Users of a CNC rotary table clamp their work and fixtures to this plate.

- Datum: the spindle's nose face, about 105 mm across, with a centring spigot 48 mm across and 4 mm high round a 40 mm through-bore. It has eight M8 threads, 15 mm deep, on an 84 mm circle, at 30° and 60° in each quarter.
- Clamping face: 30 mm above the datum, at least 150 mm across.
- Fixtures need a 40 H7 centre bore and 12 mm T-slots to DIN 650, with nuts that can be slid in from outside.
- Below the plate: a fixed ring 190 mm across, its top 2 mm under the datum. Its twelve M5 screw heads, on a 177 mm circle, reach to 1 mm under the datum. A fixed index line beside it, at 225°, shows the zero position.
- Loads: 7,000 N down on the centre, 250 N m held about the axis, 76 kg of work at any tilt.
- Flood coolant and chips; fixtures are changed often.
- Quantity: 300 a year.

The plate is a C45 disc, 170 mm across and 30 mm thick, turned and then milled. Its face is induction hardened to 52 HRC against chips and sliding fixtures, and ground with the bores so that face and centre run true.

Four T-slots are open at the rim, so nuts go in from outside. They are 20 mm deep, with a 20 × 8 mm head room, which leaves a 10 mm floor. They stop short of the centre, leaving 10 mm of metal round the 40 H7 bore.

A 48 mm recess underneath centres the plate on the spigot. It is 4.5 mm deep, so the plate rests on the nose face and not on the spigot's end. Eight M8 screws on an 84 mm circle hold it: 250/0.042 = 6.0 kN, or 0.74 kN of friction each. They lie 30° from the slots, where 4.1 mm of metal remains beside the T-heads. Their heads end 9 mm below the clamping face.

A notch in the rim at 225° marks zero. Two engraved rings help centring.

The part in CadQuery (millimetres):

```python
"""Faceplate. Z points up along the spindle's axis; the nose face, the brief's datum, is at z = 71."""

import math
import cadquery as cq


def polar(r, angle):
    return r * math.cos(math.radians(angle)), r * math.sin(math.radians(angle))


EDGE = 0.5
RUN_OUT = 2  # pitches of drilled hole under a thread
BORE = 40
NOSE = 71
SPIGOT = 48
SPIGOT_TOP = NOSE + 4.5
FACE_D, FACE_TOP, SLOT, SLOT_HEAD, SLOT_HEAD_HEIGHT, SLOT_DEPTH, SLOT_START = 170, 101, 12, 20, 8, 20, 40
CENTRING_RINGS, LINE_DEPTH, INDEX_ANGLE, MARK_D, MARK_LENGTH = (90, 130), 0.4, 225, 3, 8
FACE_HOLE_CIRCLE, FACE_HOLE, FACE_HOLE_SEAT, FACE_HOLE_SEAT_DEPTH = 84, 9, 14.5, 17
THREAD_CIRCLE, THREAD, THREAD_DEPTH, THREAD_PITCH = 52, 6, 10, 1

# Half section, with a chamfer at each outer corner
section = [
    (FACE_D / 2 - EDGE, NOSE),
    (FACE_D / 2, NOSE + EDGE),
    (FACE_D / 2, FACE_TOP - EDGE),
    (FACE_D / 2 - EDGE, FACE_TOP),
    (BORE / 2 + EDGE, FACE_TOP),
    (BORE / 2, FACE_TOP - EDGE),
    (BORE / 2, SPIGOT_TOP + EDGE),
    (BORE / 2 + EDGE, SPIGOT_TOP),
    (SPIGOT / 2, SPIGOT_TOP),
    (SPIGOT / 2, NOSE + EDGE),
    (SPIGOT / 2 + EDGE, NOSE),
]
table = cq.Workplane("XZ").polyline(section).close().revolve(360, (0, 0, 0), (0, 1, 0))

for d in CENTRING_RINGS:
    table = table.cut(
        cq.Workplane("XZ")
        .polyline([(d / 2 - LINE_DEPTH, FACE_TOP), (d / 2, FACE_TOP - LINE_DEPTH), (d / 2 + LINE_DEPTH, FACE_TOP)])
        .close()
        .revolve(360, (0, 0, 0), (0, 1, 0))
    )

for width, height in ((SLOT, SLOT_DEPTH), (SLOT_HEAD, SLOT_HEAD_HEIGHT)):
    table = table.cut(
        cq.Workplane("XY", origin=(0, 0, FACE_TOP - SLOT_DEPTH))
        .polarArray(FACE_D / 2, 0, 360, 4)
        .slot2D(FACE_D - 2 * SLOT_START + width, width)
        .extrude(height)
    )

# zero mark
table = table.cut(
    cq.Workplane("XY", origin=(0, 0, NOSE))
    .moveTo(*polar((FACE_D + MARK_D) / 2 - LINE_DEPTH, INDEX_ANGLE))
    .circle(MARK_D / 2)
    .extrude(MARK_LENGTH)
)

face = cq.Workplane("XY", origin=(0, 0, FACE_TOP))
for start in (30, 60):
    table = (
        table.copyWorkplane(face)
        .polarArray(FACE_HOLE_CIRCLE / 2, start, 360, 4)
        .cboreHole(FACE_HOLE, FACE_HOLE_SEAT, FACE_HOLE_SEAT_DEPTH)
    )

for d, depth in ((THREAD, THREAD_DEPTH), (THREAD - THREAD_PITCH, THREAD_DEPTH + RUN_OUT * THREAD_PITCH)):
    table = table.copyWorkplane(face).polarArray(THREAD_CIRCLE / 2, 30, 360, 4).hole(d, depth)

result = table
```
